This pivot lets the sprung drive arm of a small driverless vehicle swing 3.4° each way as its wheel follows the floor. It passes through two 16 mm bores in a fork, 82 mm over the outside and 51.4 mm between the lugs, and through two bronze bushes of 16 mm bore, each bearing over 16 mm and centred about 16 mm either side of the middle. Because the wheel stands beside the arm, the bushes load it in opposite directions with up to 1,300 N each; it must come out for service without a press, and 80 are needed a year.

The two opposed loads try to tilt the pin in the fork. Reactions of about 650 N at the lug centres act some 17 mm from the bush loads, so the pin bends with 11 N m. At 16 mm diameter that is under 30 MPa. The bushes see 1,300/(16 × 16) = 5 MPa, which suits slow swinging on bronze.

I turn it from C45 to 15.91 mm, which slides into the 16 mm bores by hand.

A groove near each end, 12 mm in diameter and 1.4 mm wide, takes an E-clip. The grooves begin 0.2 mm outside the lugs, so the clips hold the pin without squeezing the fork. Beyond them a short land and a 1 mm chamfer finish the pin at 92.4 mm overall. With one clip off, it pulls out to the other side.

The model, in build123d:

```python
"""Swing pin."""

from build123d import *

FORK_W = 82
SWING_PIN_D = 16


def outline(points, radius=0, plane=Plane.XY):
    with BuildSketch(plane) as sketch:
        with BuildLine():
            Polyline(*points, close=True)
        make_face()
        if radius:
            fillet(sketch.vertices(), radius)
    return sketch.sketch


def turn(*points, mode=Mode.ADD):
    """Revolves a half section of (radius, z) points about z."""
    revolve(outline(points, plane=Plane.XZ), Axis.Z, mode=mode)


r, face = SWING_PIN_D / 2 - 0.045, FORK_W / 2 + 0.2
end = [(r, face), (6, face), (6, face + 1.4), (r, face + 1.4), (r, face + 4), (r - 1, face + 5), (0, face + 5)]
with BuildPart() as part:
    turn(*end, *[(x, -z) for x, z in end[::-1]])

result = part.part
```
